This part carries the whole head of a 550 g brick-built robot and joins it to the body rails. All positions are from its centre, seen from the front, in mm.

Standard 4.9 mm pin holes are needed. On each side, pins enter sideways at heights −8, +8 and +16; the rails' inner faces are 40.2 apart. From the front, pins enter at (±8, +24), (±16, −16) and (±16, −24). Layers fore and aft are 8 apart. Each pin has a 5.4 lip that must spring open behind its hole, and a 6 collar that sinks 0.8.

Worst case, a child lifts the toy by its head. The weight of 5.4 N then acts 45 behind the frame, a moment of 0.24 N m. The rail pins at +8 and +16 take it, about 15 N fore and aft on each. We build 50,000 a year, for indoor use.

Pins come from two directions, so the holes must not run into each other. Along the side bars, the sideways holes at −8, +8 and +16 keep clear of the fore-and-aft holes at −16 and 0.

The shape is a rectangular ring, 39.8 × 55.8 mm and 7.8 mm thick, with bars 7.8 mm wide. The open middle saves plastic and gives the side pins somewhere to end. There the inner faces are relieved by 0.8 mm, so that the lips can spring open. I fill the top and bottom bars with five holes each, at the 8 mm pitch, so a child can build on them.

The load is mild. 15 N over 8 mm bends a side bar with 120 N mm, and across a pin hole that gives about 2 MPa, far below what ABS carries.

It is injection moulded in one piece, with the parting in its middle. The fore-and-aft holes follow the pull, and one slide on each side draws three holes.

The part in build123d (millimetres):

```python
"""Neck frame."""

import math
from functools import cache, partial
from build123d import *

U = 8
THICK = 7.8
HALF = THICK / 2
BORE = 4.9
CBORE, CBORE_DEPTH = 6.2, 0.8
DRAFT = 0.6
SLOPE = math.tan(math.radians(DRAFT))
NECK_SIDE_HOLES = (-U, U, 2 * U)
X, Y, Z = Vector(1, 0, 0), Vector(0, 1, 0), Vector(0, 0, 1)


def at(point, z=Z, x=None):
    """A place: its origin, and the ways of its z and x axes."""
    return Plane(point, x_dir=(Y if abs(z.X) > 0.9 else X) if x is None else x, z_dir=z).location


def tapered(sketch, height, angle=DRAFT):
    """The sketch raised from z = 0, with draft on all its walls."""
    with BuildPart() as p:
        for face in sketch.faces():
            with BuildPart() as island:
                extrude(face, height, dir=Z)
                draft([f for f in island.faces() if abs(f.normal_at().Z) < 0.5], Plane.XY, angle)
    return p.part


def both_ways(half):
    with BuildPart() as p:
        add(half)
        mirror(about=Plane.XY)
    return p.part


def slab(sketch, thick=THICK, angle=DRAFT):
    """The sketch raised both ways from the parting in its middle."""
    return both_ways(tapered(sketch, thick / 2, angle))


def outline(*corners):
    """A polygon; a third number rounds that corner."""
    area = sum(a[0] * b[1] - a[1] * b[0] for a, b in zip(corners, corners[1:] + corners[:1]))
    with BuildSketch() as s:
        Polygon(*[c[:2] for c in corners[:: 1 if area > 0 else -1]], align=None)
        for c in corners:
            if len(c) > 2:
                fillet(s.vertices().sort_by_distance((c[0], c[1], 0))[0], c[2])
    return s.sketch


def turned(*profile):
    """A profile of (radius, z) revolved about z."""
    with BuildPart() as p:
        revolve(Plane.XZ * outline(*profile), Axis.Z)
    return p.part


@cache
def pin_core(reach=U / 2):
    """Half a pin hole, from its waist out through the counterbore."""
    step = HALF - CBORE_DEPTH
    return turned((0, 0), (BORE / 2, 0), (BORE / 2 + SLOPE * step, step), (CBORE / 2, step), (CBORE / 2 + SLOPE * (reach - step), reach), (0, reach))


@cache
def pin_hole():
    return both_ways(pin_core())


def put_on(shape, *places, mode=Mode.ADD):
    with Locations(*places or [(0, 0, 0)]):
        add(shape, mode=mode)


cut = partial(put_on, mode=Mode.SUBTRACT)


@cache
def neck_core(reach):
    """A pin hole that is drawn from one side only."""
    step = HALF - CBORE_DEPTH
    return turned((0, -HALF), (BORE / 2, -HALF), (BORE / 2 + 0.07, step), (CBORE / 2, step), (CBORE / 2 + SLOPE * reach, reach), (0, reach))


wide, high = 2 * U, 3 * U
with BuildPart() as p:
    with BuildSketch(mode=Mode.PRIVATE) as plan:
        RectangleRounded(2 * wide + THICK, 2 * high + THICK, HALF)
        Rectangle(2 * wide - THICK, 2 * high - THICK, mode=Mode.SUBTRACT)
        with Locations(*[(0, y) for y in NECK_SIDE_HOLES]):  # the pins' lips snap into these
            Rectangle(2 * wide - THICK + 2 * CBORE_DEPTH, CBORE, mode=Mode.SUBTRACT)
    add(slab(plan.sketch))
    cut(pin_hole(), *[(U * k, y) for k in range(-2, 3) for y in (-high, high)], *[(x, y) for x in (-wide, wide) for y in (-2 * U, 0)])
    cut(neck_core(U), *[at((s * wide, y, 0), s * X) for s in (-1, 1) for y in NECK_SIDE_HOLES])

result = p.part
```
